Please draw the painted shell that covers the right flank of an indoor robot, from 178 high upward, and closes the gap to its wheel. 60 a year; it sees only hands and light knocks.

Origin on the floor under the axle's middle; x outward, y rear.

- Flank: side plate with outer face at x 190, M4 threads at (y, z) = (-148, 262), (-67, 340), (69, 345), (157, 270). Its upper outline runs (-169, 318), (-47, 401), (142, 401), (179, 350), with these corners rounded 16, 6, 6 and 6.
- Roof sheet: 2 thick on that outline, ending at x 153.5.
- Tyre: 390 x 80, middle at x 257.5, axis 195 high.
- Screw heads stand 5 out of the flank, up to 125 from the axis.
- A light, 98 x 10, sits upright in the front at x 168, 255 high, with its lens flush.

The shell wraps over the flank and flares out over the tyre. It is hollow and curved both ways, so a mould would need slides that 60 a year can't pay for. I have it sintered from PA12 powder and painted, with walls of 2.5.

Its inner edge starts at x 154, half a millimetre from the roof sheet, and stands 6.5 above the body's outline, so it hides the sheet's edge. The outer face lies at x 195. Four 12 mm bosses bridge the 2.5 mm between wall and side plate, so the M4 screws don't bend the wall.

A round opening of radius 140 clears the screw heads on the flank. The arch is widest at the top, where it reaches x 244 and passes about 6 above the tread. Lower down it draws back to x 211, clear of the tyre's side. A slot of 98.4 x 10.4 takes the light.

CAD program (CadQuery, mm):

```python
"""Right fender, mirrored from the left one: outward is -x here, not +x."""

import math
import cadquery as cq

CLEARANCE = {3: 3.4, 4: 4.5, 5: 5.5, 6: 6.6, 8: 9, 10: 11}
TYRE_D = 390
AXLE_Z = TYRE_D / 2
SIDE_X = 180
SIDE_T = 10
OUTER_X = SIDE_X + SIDE_T
FRONT_Y, REAR_Y, WAIST_Z, ROOF_Z = -169, 179, 178, 401
ROOF_LINE = [(FRONT_Y, 318), (-47, ROOF_Z), (142, ROOF_Z), (REAR_Y, 350)]
ROOF_RADII = (16, 6, 6, 6)
FENDER_X, FENDER_OUT, FENDER_RISE, FENDER_T, FENDER_HOLE_R = 154, 195, 6.5, 2.5, 140
ARCH = [(176, 170, 188), (196, 182, 197), (216, 187.5, 202), (250, 189, 204)]  # x, half length, height over the axle
ARCH_FULLNESS, ARCH_EDGE = 2.25, [(211, WAIST_Z), (223, 300), (244, 400)]
FENDER_SCREWS = [(-148, 262), (-67, 340), (69, 345), (157, 270)]
LIGHT_X, LIGHT_Z, LIGHT_W, LIGHT_H = 168, 255, 10, 98


def body(x, out, width):
    """The body's side view, so far outside the line under the covers, extruded outward from x."""
    solid = (
        cq.Workplane("YZ", origin=(x, 0, 0))
        .polyline([(FRONT_Y, 0), *ROOF_LINE, (REAR_Y, 0)])
        .close()
        .offset2D(out, "intersection")
        .extrude(width)
    )
    for (y, z), radius in zip(ROOF_LINE, ROOF_RADII):
        corner = cq.selectors.NearestToPointSelector((x + width / 2, y, z))
        solid = solid.edges("|X").edges(corner).fillet(radius + out)
    return solid


def arch_line(x, length, height):
    turns = [math.radians(a) for a in range(0, 360, 15)]
    full = lambda v: math.copysign(abs(v) ** (2 / ARCH_FULLNESS), round(v, 9))
    points = [cq.Vector(x, length * full(math.sin(t)), AXLE_Z - height * full(math.cos(t))) for t in turns]
    edge = cq.Edge.makeSpline(points, periodic=True, parameters=list(range(len(points) + 1)))
    return cq.Wire.assembleEdges([edge])


def arch(inset=0):
    lines = [arch_line(x, length - inset, height - inset) for x, length, height in ARCH]
    return cq.Workplane(obj=cq.Solid.makeLoft(lines))


def make_left_fender():
    room = body(FENDER_X + FENDER_T, FENDER_RISE - FENDER_T, FENDER_OUT - FENDER_X - 2 * FENDER_T)
    room = room.faces(">X").edges("not <Z").fillet(3.5)

    outside = cq.Workplane("YZ", origin=(FENDER_OUT, 0, AXLE_Z)).rect(500, 500).extrude(100)
    wheel_room = arch(FENDER_T).intersect(outside)

    fender = body(FENDER_X, FENDER_RISE, FENDER_OUT - FENDER_X)
    fender = fender.faces(">X").edges("not <Z").fillet(6)
    fender = fender.faces("<X").edges("not <Z").fillet(3)
    above_waist = cq.Workplane("XY", origin=(200, 0, WAIST_Z)).rect(200, 1000).extrude(500)
    fender = fender.union(arch()).intersect(above_waist)
    fender = fender.cut(room).cut(wheel_room)
    fender = fender.cut(body(FENDER_X, 0.5, FENDER_T))
    fender = fender.cut(
        cq.Workplane("YZ", origin=(FENDER_OUT - 4, 0, AXLE_Z)).circle(FENDER_HOLE_R).extrude(5)
    )

    # the arch is widest at the top
    trim = (
        cq.Workplane("XZ")
        .moveTo(*ARCH_EDGE[0])
        .threePointArc(ARCH_EDGE[1], ARCH_EDGE[2])
        .lineTo(ARCH_EDGE[-1][0], 420)
        .lineTo(270, 420)
        .lineTo(270, 170)
        .lineTo(ARCH_EDGE[0][0], 170)
        .close()
        .extrude(TYRE_D, both=True)
    )
    fender = fender.cut(trim)

    fixings = cq.Workplane("YZ", origin=(OUTER_X, 0, 0)).pushPoints(FENDER_SCREWS)
    fender = fender.union(fixings.circle(12 / 2).extrude(FENDER_T + 1))
    fixings = cq.Workplane("YZ", origin=(OUTER_X, 0, 0)).pushPoints(FENDER_SCREWS)
    fender = fender.cut(fixings.circle(CLEARANCE[4] / 2).extrude(FENDER_OUT - OUTER_X))

    light = (
        cq.Workplane("XZ", origin=(0, FRONT_Y, 0))
        .center(LIGHT_X, LIGHT_Z)
        .slot2D(LIGHT_H + 0.4, LIGHT_W + 0.4, 90)
        .extrude(FENDER_RISE + 1)
    )
    return fender.cut(light)


result = make_left_fender().mirror("YZ")
```
